Cargo units roll over a steel deck on rollers. A sagging base can touch the deck between them, so two spots near a joint in the deck need something for it to slide on.
- The deck is 3 mm sheet. The rollers' tops stand 16 mm above it.
- At each spot the deck has two 4.5 mm holes, 25 mm apart across the direction of travel, open from below.
- The edge of the sheet is 17 mm from the holes' line.
- Bases arrive from both directions, with steel edges that may catch.
- In normal running nothing may touch: stay just below the rollers.
- No metal on the sliding face. Worn pieces get replaced.
- 60 a year.

Acetal slides on steel without grease and doesn't mark the base. At this number it is milled from plate.

The pad is 14 mm high, so a level base on the rollers passes 2 mm above it and only a sagging one touches. Both long sides slope from the deck to the top, 12 mm inward over the 14 mm of height, so a steel edge from either direction rides up instead of catching, even when the base sags to the deck. With only a 3 mm chamfer, an edge that hangs more than 5 mm below the rollers' tops would strike an upright side 11 mm high. The slopes leave a flat 8 mm wide. The ends lie along the direction of travel, so they stay upright, with a 3 mm chamfer at the top.

It measures 50 × 32 mm. Half the width is 16 mm, which keeps it 1 mm inside the sheet's edge. The corners are square, since a radius of 4 mm would leave an upright face up to 4.7 mm high at each.

M4 screws come up through the deck into two threads 11 mm deep. That leaves 3 mm of plastic above them, so no metal reaches the sliding face until that has worn off. The pad is then still 11 mm high, so it must be replaced before it is down to that height. The slopes pass 3.5 mm from the threads.

CAD program (CadQuery, mm):

```python
"""Small pad."""

import cadquery as cq

SIDES = (-1, 1)
SMALL_PAD = (50, 32, 14)
PAD_SLOPE = 12  # how far each long side leans inward from the deck to the top
PAD_CHAMFER = 3  # at the ends
PAD_THREAD = 11


def pad_holes(size, at=(0, 0)):
    return [(at[0] + s * size[0] / 4, at[1]) for s in SIDES]


def bore(d, z0, z1, at=((0, 0),)):
    """Round bores, along z."""
    return cq.Workplane("XY", origin=(0, 0, z0)).pushPoints(at).circle(d / 2).extrude(z1 - z0)


def sloped_pad(size):
    """Its long sides slope down to the deck, so that a sagging base's edge rides up."""
    length, width, high = size
    return (
        cq.Workplane("YZ")
        .workplane(offset=-length / 2)
        .polyline([(-width / 2, 0), (width / 2, 0), (width / 2 - PAD_SLOPE, high), (PAD_SLOPE - width / 2, high)])
        .close()
        .extrude(length)
        .faces(">Z")
        .edges("|Y")
        .chamfer(PAD_CHAMFER)
        .cut(bore(4, 0, PAD_THREAD, pad_holes(size)))
    )


result = sloped_pad(SMALL_PAD)
```
